Inside a simulator's deck, a rib runs lengthwise under the left side of the seat and collects the forces of legs and pilot. Its screw line is the datum: x aft from the deck's centre, z up from the floor skin.

- Floor skin: 17 rivets of 4.8 mm on the line, x = −1,150 to 530.
- Top skin at z = 194: M6 at x = −1,158, −610, −473, −336, 212, 349 and 486, with no access from below.
- Seat: M8 at x = −199, −62 and 75, into a 30 mm square bar under the rib's top. That bar takes M8 from the side at x = −222, −130, 6 and 98, z = 174.
- Brackets: three M8 each at z = 57, 107 and 157. Those at x = −645 and −540 end 17 mm outboard of the line. Those at x = 147 and 350 bolt on from the far side.
- The two front brackets bring up to 9 kN, vertically.
- Control cables cross it near x = 30. In the right rib, its mirror image, they also cross at x = −1,100 and −592.
- 30 a year.

Skins above and below and brackets from both sides suit a channel: an upright web with two flanges on the same side. It is laser-cut from 3 mm 5052 and folded twice. The web lies 17 to 20 mm outboard, right against the front brackets. The flanges are 36 mm wide and carry the rivets and screws on the datum line.

It is 1,725 mm long. The M6 places get 8.7 mm holes for clinch nuts. The seat's screws get plain 9 mm holes, because their thread is in the bar below.

Both ribs are cut alike, with seven 90 mm holes at mid height for cables, and one of 60 mm between the front brackets, where there is less room. Even at a 90 mm hole the web keeps 104 × 3 = 312 mm², so all of the 9 kN makes 29 MPa in shear. Powder coat finishes it, but the clinch nuts' holes and both faces round every M8 screw's hole are masked: coating there would keep the nuts out and let the screws of seat, bar and brackets work loose.

The laser leaves sharp edges, on which cables would chafe as the deck moves. So the edges of all eight cable holes are broken by 0.3 mm on both faces, while the sheet is still flat. Each hole that carries a cable also gets push-on edging for 3 mm sheet, after coating: here the one at x = 30, in the right rib those at x = −1,100, −592 and 30.

The model, in build123d:

```python
"""Long rib. x and y start from the brief's datum, with y inboard; the top of the floor skin lies at z = 80."""

from build123d import *

CLEVIS_H = 75
CLEAR = {3: 3.4, 4: 4.5, 5: 5.5, 6: 6.6, 8: 9, 10: 11, 12: 13.5, 16: 17.5}
CLINCH_HOLE, RIVET_HOLE = 8.7, 4.9
EDGE_BREAK = 0.3  # on the cable holes, on both faces
SKIN_T = 5
WALL_T = 3
BEND_R = 4
DECK_TOP = 279
FLOOR, CEILING = CLEVIS_H + SKIN_T, DECK_TOP - SKIN_T
WALL_MID = 172
RIB_FLANGE, RIB_LINE, RIB_HOLE = 36, 20, 90
LONG_RIB_SPAN = (-1170, 555)
RIB_STATIONS = [-610 + 137 * k for k in range(9)]
LONG_RIB_SCREWS, SEAT_BOLTS = [-1158, *RIB_STATIONS[:3], *RIB_STATIONS[6:]], RIB_STATIONS[3:6]  # the seat's are M8, and go on into the bar under the rib's top
RAIL_SCREWS = (-160, -68, 68, 160)
RAIL_DOWN = 17
LONG_RIB_RIVETS = [-1150 + 105 * k for k in range(17)]
LONG_RIB_HOLES, NOSE_WAY, NOSE_WAY_D = [-1100, -820, -400, -180, 30, 250, 440], -592, 60  # a smaller one lies between the front brackets
PAD_T = 20
PAD_TOP = FLOOR + PAD_T
OUTRIGGER_X = (147, 350)
OUTRIGGER_ROOT = (-50, 0, 50)
NOSE_WEB_X = (-645, -540)


def folded(path, t, r):
    """Section of a folded sheet whose middle follows the path, with inside bend radius r."""
    points = [Vector(p) for p in path]
    ways = [(b - a).normalized() for a, b in zip(points, points[1:])]
    lefts = [Vector(-w.Y, w.X) for w in ways]
    mitres = [lefts[0], *((a + b) / (1 + a.dot(b)) for a, b in zip(lefts, lefts[1:])), lefts[-1]]
    sides = {s: [p + m * (s * t / 2) for p, m in zip(points, mitres)] for s in (-1, 1)}
    with BuildSketch() as section:
        Polygon(*sides[-1], *sides[1][::-1], align=None)
        for k, (a, b) in enumerate(zip(ways, ways[1:]), 1):
            inner = 1 if a.cross(b).Z > 0 else -1
            for side, radius in ((-inner, r + t), (inner, r)):
                fillet(section.vertices().sort_by_distance(sides[side][k])[0], radius)
    return section.sketch


OUTRIGGER_H = CEILING - PAD_TOP


def row(stations, y=0):
    return [(x, y) for x in stations]


def holes(*rows):
    """A sketch of round holes: (diameter, places), ..."""
    return Sketch([Pos(*p) * Face(Wire.make_circle(d / 2)) for d, spots in rows for p in spots])


def deck_profile(span, foot, web, reach, rivets, screws, lines):
    """A folded wall or rib between floor and ceiling: y of the foot's edge, of the web's outside and of the top flange's edge; rivets below, clinch nuts above."""
    low, high, middle = FLOOR + WALL_T / 2, CEILING - WALL_T / 2, web + WALL_T / 2
    with BuildPart() as profile:
        extrude(Plane.YZ.offset(span[0]) * folded([(foot, low), (middle, low), (middle, high), (reach, high)], WALL_T, BEND_R), span[1] - span[0], dir=(1, 0, 0))
        extrude(Pos(0, 0, FLOOR) * holes((RIVET_HOLE, row(rivets, lines[0]))), WALL_T, mode=Mode.SUBTRACT)
        extrude(Pos(0, 0, CEILING) * holes((CLINCH_HOLE, row(screws, lines[1]))), -WALL_T, mode=Mode.SUBTRACT)
    return profile.part


def rib(span, rivets, screws, openings):
    with BuildPart() as channel:
        add(deck_profile(span, RIB_FLANGE - RIB_LINE, -RIB_LINE, RIB_FLANGE - RIB_LINE, rivets, screws, (0, 0)))
        extrude(Plane.XZ.offset(RIB_LINE) * holes((RIB_HOLE, row(openings, WALL_MID))), -WALL_T, mode=Mode.SUBTRACT)  # ways for cables
    return channel.part


with BuildPart() as channel:
    add(rib(LONG_RIB_SPAN, LONG_RIB_RIVETS, LONG_RIB_SCREWS, LONG_RIB_HOLES))
    roots = [(x, PAD_TOP + OUTRIGGER_H / 2 + z) for x in OUTRIGGER_X + NOSE_WEB_X for z in OUTRIGGER_ROOT]
    rail = row([SEAT_BOLTS[1] + x for x in RAIL_SCREWS], CEILING - WALL_T - RAIL_DOWN)
    extrude(Plane.XZ.offset(RIB_LINE) * holes((CLEAR[8], roots + rail), (NOSE_WAY_D, [(NOSE_WAY, WALL_MID)])), -WALL_T, mode=Mode.SUBTRACT)
    extrude(Pos(0, 0, CEILING) * holes((CLEAR[8], row(SEAT_BOLTS))), -WALL_T, mode=Mode.SUBTRACT)
    cable_edges = channel.edges().filter_by(lambda e: e.is_closed and 2 * e.radius > NOSE_WAY_D - 1)
    chamfer(cable_edges, EDGE_BREAK)  # the holes in use get push-on edging too

result = channel.part
```
